The rear motors of a five-inch FPV quadcopter sit far out behind the body, each on an arm that can be replaced alone. Positions are (x from the craft's middle plane, y toward the tail from the motor's axis), in mm.

- The motor, at (88.5, 0), pulls up with 15 N. It has four M3 × 8 screws on a 16 circle, which may enter it by 3.5, and a shaft clip that needs a 6.5 hole.
- The root is gripped between flat plates by M3 screws at (28.2, -68.2) and (14.5, -66). The plates end 6 outside the first.
- The opposite root comes up to the middle plane.
- Board screws stay put while the arm is drawn out along its length. Heads at its level: 5.7 across at (15.1, -86.4); 3.8 across at (12.6, -76.3), (0, -87.5) and (10, -91.5).
- One part serves both sides, 600 a year.

The long reach rules this arm: the motor stands 91 from the outer screw. Through that screw's hole the section is 8.9 × 5, so thrust gives a nominal 15 × 91 / 37.1 = 37 MPa. The sheet, carbon-epoxy twill with plies at 0/90, stands roughly 600. With its modulus of 55 GPa and a mean width of 11.4, the motor rises by about 15 × 91³ / (3 × 55,000 × 119) = 0.6 at full thrust.

At 5 thick, the motor's screws enter by 3 of the 3.5 allowed.

The root has to dodge four board screws and still come out. A deep notch opens toward the nose, and its inner side runs at about 44°, close to the arm's own 48.5°. As the arm is drawn out, the screws leave the notch without touching.

The shank narrows from 12 to 10.8 toward the motor. Both faces are alike, with edges broken, so the part serves either side when turned over. It is routed with the shank along the fibres.

The part in build123d (millimetres):

```python
"""Rear arm.

The solid's origin lies on the motor's axis at the arm's underside, with x outward along the arm.
FRONT, REAR, POSTS and STACK_Y are places on the craft, with y from midway between front and rear motors: this motor is at y = 70.5.
"""

import math
from build123d import *

ARM_T = 5
M3_CLOSE = 3.1
M3_CLEAR = 3.2
FRONT = (92.5, -70.5, -11, 66)
REAR = (88.5, 70.5, 48.5, 91)
ROOT_W, NECK_W, NECK_AT = 12, 10.8, 8
EAR_L, EAR_R = 6, 3
MOTOR_PCD, MOTOR_BORE = 16, 6.5  # 22xx and 23xx motors: four M3 on a circle of 16
LOBE_R, LOBE_BLEND, TIP_AT, TIP_R = 6.3, 2.2, 17.8, 4.5
BUTT_GAP = 0.05  # each root to the middle plane
POSTS = [(14, -115), (15, -69), (14.5, 4.5), (14.5, 37)]
BODY_X = 18.5
WAIST_X = 17.7
TAIL_X = 18
WAIST_R = 15
CROOK_X = 20  # where the rear ear meets the body
ROOT_LOBE = 5  # clamp plate and roots reach so far round the middle posts
STACK_Y = -31
ROOT_HORN, ROOT_LEAD_R = (16, 10.5, 0.8), 2  # the horns bound the gap in the waist
REAR_ROOT = [(18.6, 15, 3), (13.5, 29.5, 2.1), (BUTT_GAP, 16.5, 1)]  # (x, y from STACK_Y, radius); open round the board screws, so the arm slides out past them


def outline(corners):
    """A face through corners (x, y, radius)."""
    with BuildSketch() as face:
        with BuildLine():
            FilletPolyline([c[:2] for c in corners], radius=[c[2] for c in corners], close=True)
        make_face()
    return face.sketch


def flipped(corners):
    return [(-c[0], *c[1:]) for c in reversed(corners)]


def whole(half):
    """The right half's corners, then the left half's."""
    return half + flipped([c for c in half if c[0]])


def on_arm(arm, along, across=0):
    """A point measured from the ear's screw, outward and toward the tail."""
    x, y, angle, reach = arm
    c, s = math.cos(math.radians(angle)), math.sin(math.radians(angle))
    return x + (along - reach) * c - across * s, y + (along - reach) * s + across * c


def edge_at(arm, across, x):
    """Where an edge of the arm's root crosses x."""
    x0, y0 = on_arm(arm, 0, across)
    return x, y0 + (x - x0) * math.tan(math.radians(arm[2]))


def arm_place(arm):
    return Location((*arm[:2], 0), (0, 0, arm[2]))


def ears():
    """The right edge that main plate and clamp plate share: front ear, waist, rear ear."""
    w = ROOT_W / 2
    return [(*edge_at(FRONT, -w, BODY_X), 2), (*on_arm(FRONT, EAR_L, -w), EAR_R), (*on_arm(FRONT, EAR_L, w), EAR_R),
            (*edge_at(FRONT, w, WAIST_X), WAIST_R), (*edge_at(REAR, -w, WAIST_X), WAIST_R),
            (*on_arm(REAR, EAR_L, -w), EAR_R), (*on_arm(REAR, EAR_L, w), EAR_R), (*edge_at(REAR, w, CROOK_X), 2)]


def clamp_outline():
    (front_x, front_y), (_, rear_y) = POSTS[1:3]
    return outline(whole([(front_x + ROOT_LOBE, front_y - ROOT_LOBE, 4.5), *ears(), (TAIL_X, rear_y + ROOT_LOBE, 4)]))


def motor_pad(grow=0, blend=LOBE_BLEND):
    """Four lobes round the motor's screws and a bumper tip, which points to +x."""
    with BuildSketch() as pad:
        with PolarLocations(MOTOR_PCD / 2, 4, start_angle=45):
            Circle(LOBE_R + grow)
        Circle(LOBE_R)
        tip = TIP_AT + grow * math.sqrt(2)
        add(outline([(0, 0, 0), (tip / 2, -tip / 2, 0), (tip, 0, TIP_R + grow), (tip / 2, tip / 2, 0)]))
        fillet(pad.vertices().sort_by(Axis.X)[:-2], blend)
    return pad.sketch


where = REAR
post = POSTS[2]
edge = REAR_ROOT
way = 1

to_arm, reach = arm_place(where).inverse(), where[3]
far = 2 * reach
corners = [(far, ROOT_HORN[1], 0), ROOT_HORN, *edge, (BUTT_GAP, far, 0), (far, far, 0)]
with BuildSketch() as root:  # a knock closes the gap to the other side's root
    add(clamp_outline())
    add(outline([(x, STACK_Y + way * y, r) for x, y, r in corners]), mode=Mode.INTERSECT)
    fillet(root.vertices().group_by(Axis.X)[0].sort_by(Axis.Y)[0 if way < 0 else -1], ROOT_LEAD_R)
with BuildPart() as piece:
    with BuildSketch() as plan:
        add(to_arm * root.sketch)
        Polygon((-reach, -ROOT_W / 2), (EAR_L - reach, -ROOT_W / 2), (-NECK_AT, -NECK_W / 2),
                (-NECK_AT, NECK_W / 2), (EAR_L - reach, ROOT_W / 2), (-reach, ROOT_W / 2), align=None)
        add(motor_pad())
        fillet([v for v in plan.vertices() if -NECK_AT - LOBE_R < v.X < -NECK_AT and abs(v.Y) < ROOT_W / 2], LOBE_BLEND)
    extrude(amount=ARM_T)
    Hole(MOTOR_BORE / 2)
    with PolarLocations(MOTOR_PCD / 2, 4, start_angle=45):
        Hole(M3_CLEAR / 2)
    with Locations((-reach, 0), to_arm * Pos(*post)):
        Hole(M3_CLOSE / 2)

result = piece.part
```
